An 8 mm inductive switch, smooth-barrelled, stands upright beside a gripper's body and has to be gripped so that it can be pushed up to its stop, fixed and later exchanged. Its axis is parallel to the body's flat side and 5 mm away from it. That side has two M3 threads, 17 mm apart, placed evenly left and right of the axis, with 7.5 mm of usable depth. A shoulder of the body overhangs by 25.5 mm, starting 7.5 mm above the threads' level; below them there are 19 mm to a joint in that side. The screws should be tightened from outside with little torque, about 0.2 N m. The switch carries only its cable's pull. Workshop dust and some oil are usual. Output is 3,000 a year.

At 3,000 a year a small mould pays, and the shape suits one. Glass-filled PA6 is stiff enough to clamp and bears oil. The block is 25 x 12 mm at its foot and 10 mm high, with 1° of draft. An arch of 7.5 mm radius carries material over the switch.

The seat is 8.1 mm in diameter, so the barrel slides until it is clamped. A slit 1.5 mm high runs from the seat out through one end. The screw on that side draws the slit together, while the other passes solid material and fixes the bracket, so it stays put when a switch is changed. At 0.2 N m an M3 screw pulls with about 0.2 / (0.2 x 0.003) = 330 N.

One slide in the mould forms both seat and slit. With the axis only 5 mm from the body, 0.95 mm of plastic is left behind the barrel; the body's side backs it.

The part in OpenSCAD (millimetres):

```openscad
/* Sensor bracket. A slit clamp; its foot, which bears on the body's side, lies at z = 0, and the upright switch runs along Y. */

$fn = 96;

BLOCK_LENGTH = 100;
SENSOR_X = 55;
BRACKET_LENGTH = 25;
BRACKET_WIDTH = 12;
BRACKET_CORNER = 2.5;
BRACKET_BORE = 8.1;
BRACKET_ARCH = 7.5;
BRACKET_FOOT = 4.2;
BRACKET_SLIT = 1.5;
BRACKET_TOP = 10;
BRACKET_AXIS = SENSOR_X - BLOCK_LENGTH / 2;
BRACKET_SCREW_Y = 8.5;
BRACKET_HOLE = 3.4;
DRAFT = 1;
eps = 0.01;

// The section of the switch's seat and of the slit beside it.
module bracket_slit() {
    translate([0, BRACKET_AXIS]) circle(d = BRACKET_BORE);
    translate([0, BRACKET_FOOT]) square([BRACKET_LENGTH / 2, BRACKET_SLIT]);
}

// The bracket's outside: a block with an arch over the seat, with draft.
module bracket_blank() {
    intersection() {
        rotate([90, 0, 0])
            linear_extrude(2 * BRACKET_WIDTH, center = true) {
                square([2 * BRACKET_LENGTH, 2 * BRACKET_TOP], center = true);
                translate([0, BRACKET_AXIS]) circle(BRACKET_ARCH);
            }
        hull()
            for (x = [-1, 1], y = [-1, 1])
                translate([x * (BRACKET_LENGTH / 2 - BRACKET_CORNER),
                           y * (BRACKET_WIDTH / 2 - BRACKET_CORNER), 0])
                    cylinder(h = BRACKET_LENGTH, r1 = BRACKET_CORNER,
                             r2 = BRACKET_CORNER - BRACKET_LENGTH * tan(DRAFT));
    }
}

difference() {
    bracket_blank();
    rotate([90, 0, 0])
        linear_extrude(2 * BRACKET_WIDTH, center = true) bracket_slit();
    for (x = [-BRACKET_SCREW_Y, BRACKET_SCREW_Y])
        translate([x, 0, -eps])
            cylinder(h = BRACKET_TOP + 2 * eps, d = BRACKET_HOLE);
}
```
